In a robot vacuum, air leaves a removable dirt bin through its rear wall and enters a fixed duct to the fan. A seal must bridge the gap between them.

- Opening in the bin: 90 × 15 mm, corners of 3 mm radius, cut with square edges through a 1.8 mm wall.
- The duct's flange faces it, 2.9 mm away, and offers a flat land at least 3 mm wide round that opening.
- Both faces are parallel and lean 0.6° from upright.
- The bin slides down past the seal each time it is put back. Its lower edges are rounded by 2.2 mm.
- Suction in the duct: 4 kPa.
- The seal stays with the robot.
- Fine dust, dry air, 5 to 35 °C.
- Quantity: 300,000 a year.

The bin arrives sideways to the seal, so the seal has to yield at low force and spring back. Soft foam does that, and a flat frame can be die-cut from sheet.

It is 4 mm thick and is pressed to 2.9 mm, by 27%. That absorbs the bin's play without much drag as it slides in. The bin's rounded lower edge leads it over the foam.

The square edges of the bin's opening do not. On the way down the frame's upper strip springs 4 - 2.9 = 1.1 mm out into the opening, and over the last 3 mm the opening's top edge comes down on it and can fold or tear it; on the way out the lower edge catches it from below. The bin's designer is therefore asked for a 1.2 mm bevel at 45° all round the opening, on the outside of the bin's wall. It is deeper than the 1.1 mm that the foam springs out, so the foam meets a slope both ways, and it has no ends that could drag along the short strips. The seal depends on it: past square edges it can still tear. With the bevel the band still bears on the bin over at least 3 - 1.2 = 1.8 mm, so the frame needs no other shape.

The frame's opening is the bin's, 90 × 15 mm with 3 mm corners, so nothing stands in the air's way. Its band is 3 mm wide, all that the flange's land is sure to support, and the outside is 96 × 21 mm.

Suction draws the long sides inward with only 0.004 × 90 × 2.9 = 1 N. The frame is glued to the flange, which also keeps it there when the bin slides past.

The part in CadQuery (millimetres):

```python
"""Outlet seal."""

import cadquery as cq

SEAL_W, SEAL_T = 3, 4  # the band's width, and the foam's thickness before it is pressed to 2.9
OUTLET = (-55, 35, 29, 44)  # the opening's two ends in x, then its lower and upper edges in y

x0, x1, y0, y1 = OUTLET
length, width = x1 - x0, y1 - y0
r = 3

plane = cq.Plane(origin=((x0 + x1) / 2, (y0 + y1) / 2, 0))

opening = cq.Workplane(plane).rect(length, width).extrude(SEAL_T).edges("|Z").fillet(r)

result = (
    cq.Workplane(plane)
    .rect(length + 2 * SEAL_W, width + 2 * SEAL_W)
    .extrude(SEAL_T)
    .edges("|Z")
    .fillet(r + 2)
    .cut(opening)
)
```
